- Three of these hold a small vacuum furnace off its flange.
- Datum: the rod's seat on the flange, z = 0.
- Steel socket: 5.03 mm bore from z = 5 to 19, with M2 screws from the side at z = 9 and 15.5. Below z = 5 the bore is 5.2 mm, with a 1 mm vent from the side at z = 4.
- Furnace rear plate: 5.1 mm hole at z = 117.2 to 118.2.
- Furnace floor: tantalum, 6 mm thick, underside at z = 147.2, tapped M4 right through. A tube of 5.2 mm bore surrounds the rod between the plates.
- Load: 10 N across the rods, 185 mm beyond the socket's mouth, shared by three.
- The floor end glows; the foot sees bakes at 250 °C, in vacuum at 1e-10 mbar.
- The rod must be tightened into the floor before it enters the socket, and must not slip out after bakes.
- 600 a year.

Steel would give off vapour at the hot end, so the rod is molybdenum, from 5 mm ground bar. Each rod sees 10 × 185 / 3 = 617 N·mm, which is 50 MPa in bending at the socket's mouth. By the same sum the 2.9 mm relief under the floor's thread, 56 mm from the load, sees 10 × 56 / 3 = 187 N·mm, which is 78 MPa and the rod's highest. Molybdenum that has not recrystallised yields well above that, even at 1000 °C. The relief's small corners about double the stress at their surface, to some 160 MPa, which is still below that yield.

The rod is 147.2 mm long to its shoulder, and a 6 mm M4 end fills the floor's thickness. A relief, 2.9 mm across and 1.5 mm wide with 0.15 mm round corners, lets the shoulder seat without a sharp corner. The corners end at 3.2 mm, inside the crests of the floor's M4 thread, which are 3.24 mm across, so a plain tapped hole will do. A 3.1 mm relief rounded over its whole width, at 0.75 mm, would stand 0.4 mm high at those crests and hold the shoulder off the floor. A 2 mm cross hole 4 mm from the foot takes a tommy pin for tightening.

In a bake the steel socket grows about 0.01 mm more than the rod, so screws that only press on it can slacken. A groove 4 mm across and 2.1 mm wide, centred at z = 9, takes the lower screw's tip and locks the rod by shape. It runs all round, because nobody can say at what angle the thread will stop.

The part in build123d (millimetres):

```python
"""Support rod. Screwed up to its shoulder in the floor plate by a tommy pin. A screw in its groove holds it when a bake slackens the socket.

Here z = 0 is the shoulder, and the foot, on its seat, is at z = -147.2.
SOCKET_Z, FLOOR_TOP_Z and FLOOR_Z are heights from the flange's face, which lies 3.2 above the seat."""

from build123d import *

ROD_D = 5
ROD_THREAD = 4
ROD_RELIEF_D = 2.9
ROD_RELIEF_L = 1.5
ROD_RELIEF_R = 0.15  # ends inside the crests of the floor's thread, 3.24 across
ROD_EDGE = 0.5
ROD_GROOVE_D = 4
ROD_GROOVE_W = 2.1
TOMMY_D = 2
SOCKET_Z = -3.2
SOCKET_SCREWS_AT = (9, 15.5)
VENT_AT = 4
FLOOR_T = 6
FLOOR_TOP_Z = 150
FLOOR_Z = FLOOR_TOP_Z - FLOOR_T
UP = (Align.CENTER, Align.CENTER, Align.MIN)
DOWN = (Align.CENTER, Align.CENTER, Align.MAX)


def polar(r, angle, z=0):
    return Rot(0, 0, angle) * Pos(r, 0, z)


def radial(r, angle, z):
    """A place whose z points away from the axis."""
    return polar(r, angle, z) * Rot(0, 90, 0)


def tube(d, bore, length, bores=1, pitch=0):
    with BuildPart() as piece:
        with BuildSketch():
            Circle(d / 2)
            with GridLocations(0, pitch, 1, bores):
                Circle(bore / 2, mode=Mode.SUBTRACT)
        extrude(amount=length)
    return piece.part


with BuildPart() as rod:
    Cylinder(ROD_D / 2, FLOOR_Z - SOCKET_Z, align=DOWN)
    Cylinder(ROD_THREAD / 2, FLOOR_T, align=UP)  # M4
    ends = rod.edges().filter_by(GeomType.CIRCLE).sort_by(Axis.Z)
    chamfer([ends[0], ends[-1]], ROD_EDGE)
    with BuildSketch(Plane.XZ):
        with Locations(((ROD_RELIEF_D + ROD_D) / 2, ROD_RELIEF_L / 2)):
            RectangleRounded(ROD_D, ROD_RELIEF_L, ROD_RELIEF_R)
    revolve(axis=Axis.Z, mode=Mode.SUBTRACT)
    with Locations(radial(0, 0, SOCKET_Z + VENT_AT - FLOOR_Z)):
        Hole(TOMMY_D / 2)
    with Locations((0, 0, SOCKET_Z + SOCKET_SCREWS_AT[0] - ROD_GROOVE_W / 2 - FLOOR_Z)):
        add(tube(ROD_D + 1, ROD_GROOVE_D, ROD_GROOVE_W), mode=Mode.SUBTRACT)

result = rod.part
```
